The bottom of a robot's electrical box keeps dust out and forms the sill that the rear door closes on. The box is 380 mm wide and 319 mm long. Its two side walls, of 1.5 mm sheet, have lips 24 mm wide turned in at the bottom, which support this piece, and flanges 30 mm wide turned in at the rear, which it meets from inside. Flanges 29 mm wide at their front are screwed to a flat steel wall, which closes the box there. The door's lower edge is 28 mm above the floor's upper face, and its foam strip covers the 8 mm above that edge. A cam lock in the door reaches down behind the sill to 23 mm above the floor and pulls the foam tight. An M6 earth stud is needed 259 mm behind this front wall and 155 mm right of the middle. No equipment stands on it. Quantity: 300 a year.

Floor and sill can be one piece: an angle of 1.5 mm DC01, laser cut and folded once. The bend stiffens the edge that the lock pulls on, and there is no joint between floor and sill to leak dust. At the front, though, the sheet ends 3.5 mm short of the wall, and alone it would let dust in through that gap. So after coating, a self-adhesive foam strip 10 mm wide and 5 mm thick is stuck on top along the whole front edge, standing 5 mm out over it; the wall then presses it back by 1.5 mm, and the side walls' front flanges by 3 mm. The strip is cut 380 mm long and squeezed in between the side walls, which are 377 mm apart, so that it also fills the corners beside the sheet.

The sill rises 36 mm above the floor. It ends level with the top of the door's foam strip, so the whole strip has something to press on, and it gives the lock's cam 13 mm of overlap.

The sheet is 372 mm wide, which leaves 4 mm at each side for the walls' thickness and bend radius. It rests on their lips and is spot welded there, so no screws are needed in a box that never comes apart. A 6 mm hole takes the pressed-in earth stud. Coating follows welding, with the earth point masked.

The part in build123d (millimetres), without its foam strip, which is bought:

```python
"""Box floor. Its origin lies on the face of the box's front wall, in the middle, level with the floor's top; the sheet starts 3.5 mm behind it. Its rear edge is turned up as the door's sill."""

from build123d import *

FRONT = (1, 0, 0)
BACK = (-1, 0, 0)
LEFT = (0, 1, 0)
UP = (0, 0, 1)
CUT = Mode.SUBTRACT


def both(half):
    return -half, half


def shifted(pattern, du, dv):
    return [(u + du, v + dv) for u, v in pattern]


SHEET = 1.5
BEND_R = 2
FOLD = SHEET + BEND_R
PLATE_T = 15
WALL_X = -166
WALL_BACK = WALL_X - PLATE_T
CAB_REAR = -500
CAB_W = 380
CAB_Z = 151
CAB_Y = CAB_W / 2
BOX_L = WALL_BACK - CAB_REAR
SILL_TOP = 190
FLOOR_STUD = (-440, -155)
FLOOR_Z = CAB_Z + 2 * SHEET


def spots(out, level, pattern):
    """Places on a face that looks toward out; level is its coordinate, pattern gives the other two."""
    k = [abs(v) for v in out].index(1)
    return [Plane((*p[:k], level, *p[k:]), x_dir=FRONT if k else LEFT, z_dir=out).location for p in pattern]


def block(x, y, z, mode=Mode.ADD):
    with Locations((sum(x) / 2, sum(y) / 2, sum(z) / 2)):
        Box(abs(x[1] - x[0]), abs(y[1] - y[0]), abs(z[1] - z[0]), mode=mode)


def drilled(places, d, depth):
    with Locations(*places):
        Cylinder(d / 2, depth, align=(Align.CENTER, Align.CENTER, Align.MAX), mode=CUT)


def outline(points, radius=0):
    with BuildSketch() as sketch:
        with BuildLine():
            Polyline(*points, close=True)
        make_face()
        if radius:
            fillet(sketch.vertices(), radius)
    return sketch.sketch


def flange(corner, out, up, length, leg, wing=0.0, t=SHEET, r=BEND_R):
    """A right-angle bend and its leg. corner: the middle of its outside edge; out: the way from the web to that edge; wing: how far the leg reaches past each end of the bend."""
    plane = Plane(corner, x_dir=out, z_dir=Vector(out).cross(Vector(up)))
    with BuildSketch() as bend:
        with Locations((-r - t, r + t)):
            Circle(r + t)
            Circle(r, mode=CUT)
            Rectangle(r + t, r + t, align=(Align.MIN, Align.MAX), mode=Mode.INTERSECT)
    extrude(plane * bend.sketch, amount=length / 2, both=True)
    extrude(plane * outline([(-t, r + t), (0, r + t), (0, leg), (-t, leg)]), amount=length / 2, both=True)
    if wing:
        extrude(plane * outline([(-t, r + t + 1), (0, r + t + 1), (0, leg), (-t, leg)]), amount=length / 2 + wing, both=True)


rear, half = SHEET - BOX_L, CAB_Y - FOLD - 0.5
with BuildPart() as floor:
    block((rear + FOLD, -FOLD), both(half), (-SHEET, 0))  # a foam strip, stuck on after coating, closes the gap to the front wall
    flange((rear, 0, -SHEET), BACK, UP, 2 * half, SILL_TOP - FLOOR_Z + SHEET)
    drilled(spots(UP, 0, shifted([FLOOR_STUD], -WALL_BACK, 0)), 6, SHEET)

result = floor.part
```
